- Frame under a robot vacuum's suction mouth: keeps the brush roller in, carries a scraper, and comes off by hand, without tools, to clear hair.
- Datum: floor below the middle of the roller; x right, y forward, z up. Roller axis at z 19, bristles 20 mm in radius; 135.2 long over its end discs, which are 26 across.
- Chassis floor: z 10 to 12. Mouth: x ±70, y ±21, with a bay on the right for the bearing block (to x 76.8, y ±7) and one on the left for the gear case (to x -84.9, y -13.5 to 22). Slots for the fastening on each side: x 86.6 to 92.6, y -5.3 to 6.3, with free height above up to z 26.
- Roller's right bearing block: 12 wide, underside at z 13, x 69.4 to 75.5; it rests on the guard.
- Gear case on the left: x -72.2 to -84.1, rounded, down to z 5.6.
- Scraper: rubber strip 136 x 8.5 x 1, upright behind the roller, touching the floor.
- Thresholds and rug edges strike it from the front.
- 60,000 a year.

Hands only, so the guard snaps in. At each end a hairpin clip, 11 mm wide with 1.6 mm legs, passes through the chassis's slot. Its square barb stands out 1.4 mm and overlaps the slot's edge by 1.2 mm, so a knock can't cam it loose. A squeeze on the outer leg frees it, at an estimated 5 N. The hairpin goes up to z 24, because a long leg bends more gently.

The frame is 2 mm thick with its underside at z 5.5, and a rim reaches up to the chassis. The front edge slopes at about 24°, so rug edges slide under. Two lips in the mouth, with 0.2 mm of play, take the push.

The opening is 137 x 35.8 mm. A second one lets the gear case dip through. A small post holds the bearing block at z 13, and the scraper is glued to a 3 mm high face at the rear edge.

ABS is springy enough for the clips. The mould's cavity reaches up beside the frame under the barbs, so no slides are needed.

The part in CadQuery (millimetres):

```python
"""Roller guard. The origin lies on the floor, 24 behind the middle of the roller; x, y and z point as in the brief."""

import cadquery as cq

THIN = 1.6
DRAFT = 0.6
FLOOR = 10
FLOOR_TOP = 12
ROLLER_Y = 24
ROLLER_Z = 19
MOUTH = 70
MOUTH_Y = (3, 45)
ROLLER_BOX_X = -72.2
CAP_W = 12
CAP_X = 68.3
GUARD_UNDER = 5.5
GUARD_HALF = 88.4
GUARD_Y = (-1, 50)
GUARD_OPEN = (5.4, 41.2)
CLIP_X, CLIP_Y, CLIP_TOP, CLIP_BARB = 92.4, (19, 30), 24, 1.4


def rounded(width, height, radius):
    return cq.Sketch().rect(width, height).vertices().fillet(radius)


def guard_ramp():
    """What the guard's front edge gives up, to ride over thresholds."""
    return (
        cq.Workplane("YZ")
        .polyline([(GUARD_OPEN[1] + 1, GUARD_UNDER), (GUARD_Y[1] + 1, FLOOR - 0.5), (GUARD_Y[1] + 3, GUARD_UNDER)])
        .close()
        .extrude(100, both=True)
    )


def clip_width():
    return (
        cq.Workplane("XY", origin=(0, sum(CLIP_Y) / 2, GUARD_UNDER))
        .rect(200, CLIP_Y[1] - CLIP_Y[0])
        .extrude(CLIP_TOP + 1 - GUARD_UNDER, taper=DRAFT)
    )


def guard_clip():
    """A hairpin whose square barb lies on the chassis's floor; about 5 N on its tab frees it."""
    foot, ledge, lean = GUARD_UNDER + 2, FLOOR_TOP + 0.05, 0.2
    points = [
        (GUARD_HALF - THIN, foot),
        (GUARD_HALF - THIN + lean, CLIP_TOP - 1),
        (GUARD_HALF - 0.4, CLIP_TOP),
        (CLIP_X - 1.2, CLIP_TOP),
        (CLIP_X - lean, CLIP_TOP - 1),
        (CLIP_X, ledge + 4.5),
        (CLIP_X + CLIP_BARB, ledge + 0.6),
        (CLIP_X + CLIP_BARB, ledge),
        (CLIP_X, ledge),
        (CLIP_X - 0.1, GUARD_UNDER),
        (CLIP_X - THIN, GUARD_UNDER),
        (CLIP_X - THIN - lean, CLIP_TOP - THIN),
        (GUARD_HALF + lean, CLIP_TOP - THIN),
        (GUARD_HALF, foot),
    ]
    return (
        cq.Workplane("XZ", origin=(0, GUARD_Y[0], 0))
        .polyline(points)
        .close()
        .extrude(GUARD_Y[0] - GUARD_Y[1])
        .intersect(clip_width())
    )


top = GUARD_UNDER + 2
middle_y = (GUARD_Y[0] + GUARD_Y[1]) / 2
plan = rounded(2 * GUARD_HALF, GUARD_Y[1] - GUARD_Y[0], 4)

plate = (
    cq.Workplane("XY", origin=(0, middle_y, top))
    .placeSketch(plan)
    .extrude(GUARD_UNDER - top, taper=30)
)

# the rim, open at both ends for the clips
inner_y = (GUARD_Y[0] + THIN, MOUTH_Y[1] - 0.8)
inside = (
    cq.Workplane("XY", origin=(0, sum(inner_y) / 2, top))
    .placeSketch(rounded(2 * (GUARD_HALF - THIN), inner_y[1] - inner_y[0], 2.4))
    .extrude(FLOOR - top)
)
clip_gaps = (
    cq.Workplane("XY", origin=(0, CLIP_Y[0] - 1.5, top))
    .box(180, CLIP_Y[1] - CLIP_Y[0] + 3, FLOOR - top, centered=(True, False, False))
)
rim = (
    cq.Workplane("XY", origin=(0, middle_y, top))
    .placeSketch(plan)
    .extrude(FLOOR - top)
    .cut(inside)
    .cut(clip_gaps)
)
guard = plate.union(rim)

for y in (MOUTH_Y[0] + 0.2, MOUTH_Y[1] - 1.7):  # lips that set it in the chassis's mouth
    lip = (
        cq.Workplane("XY", origin=(0, y + 0.75, top))
        .rect(2 * (MOUTH - 0.3), 1.5)
        .extrude(FLOOR_TOP - 0.2 - top, taper=DRAFT)
    )
    guard = guard.union(lip)

rib = (
    cq.Workplane("XY", origin=(0, MOUTH_Y[0] + 1, top))
    .box(2 * (MOUTH - 1.5), GUARD_OPEN[0] - MOUTH_Y[0] - 1, 1, centered=(True, False, False))
)
post = (  # carries the bearing cap
    cq.Workplane("XY", origin=(CAP_X + 5, ROLLER_Y, top))
    .rect(2.6, 8)
    .extrude(ROLLER_Z - CAP_W / 2 - top, taper=DRAFT)
)
clip = guard_clip()
guard = guard.union(rib).union(post).union(clip).union(clip.mirror("YZ"))

roller_opening = (
    cq.Workplane("XY", origin=(0, GUARD_OPEN[0], GUARD_UNDER))
    .box(2 * (MOUTH - 1.5), GUARD_OPEN[1] - GUARD_OPEN[0], top + 1 - GUARD_UNDER, centered=(True, False, False))
)
box_opening = (
    cq.Workplane("XY", origin=(-84.6, ROLLER_Y - 9, GUARD_UNDER))
    .box(ROLLER_BOX_X + 0.4 + 84.6, 19, top + 1 - GUARD_UNDER, centered=False)
)
guard = guard.cut(guard_ramp()).cut(roller_opening).cut(box_opening)

result = guard
```
